Design the fastener that holds an ornamental gear to the arm of a toy robot. Pupils assemble it and take it apart many times.

Measured from the front of the gear's hub:
- 0 to 5 mm: the hub, 7.6 mm across, with a 3.8 mm bore.
- 5 to 8 mm: the arm plate, with a 3.8 mm hole. All mouths have a 0.3 mm countersink.
- Beyond 8 mm nothing may stand out, because hands hold the arm there.
- In front there is free space, but the head should stay within the hub's face and be easy to hold.

The gear's rim stops the arm's outward swing, so the fastener takes up to 10 N across its axis. Gear and plate are ABS. Parting the gear from the arm should take no more than 50 N. Yearly need: 40,000.

A smooth press pin does the job without a thread or a second piece. Acetal is tough and slides well on ABS, so repeated pressing wears the holes little.

The shank is 3.84 mm, 0.04 mm over the holes, and 8 mm long, so it ends flush with the back of the arm plate. A 1 mm radius at the tip finds the hole. It also leaves only 1.7 mm of full shank gripping the plate. By the measure of a kit peg, which draws at 40 N over 1.9 mm, the gear then pulls off at about 36 N with the pin still in it. The pin can be pushed back out from behind, though the hub's 4.4 mm of grip then takes about 93 N.

Across the axis, 10 N on 11.6 mm² is under 1 MPa.

The head is 7 mm wide, inside the 7.6 mm hub, and 3.5 mm high for fingertips, with a rounded edge. The mould parts under the head and is fed at its rim.

The model, in build123d:

```python
"""Cap pin."""

from build123d import *

HOLE = 3.8
GRIP = 0.04  # interference
PEG = HOLE + GRIP
SHANK = 8
TIP_RADIUS = 1
CAP_HEAD = (7, 3.5)


def shank():
    """It points down from z = 0, the front of the gear's hub, where the head stands."""
    with BuildPart() as part:
        with BuildSketch():
            Circle(PEG / 2)
        extrude(amount=-SHANK)
        fillet(part.edges().sort_by(Axis.Z)[0], TIP_RADIUS)
    return part.part


with BuildPart() as part:
    with BuildSketch():
        Circle(CAP_HEAD[0] / 2)
    extrude(amount=CAP_HEAD[1], taper=2)
    fillet(part.edges().sort_by(Axis.Z)[-1], 0.6)
    add(shank())

result = part.part
```
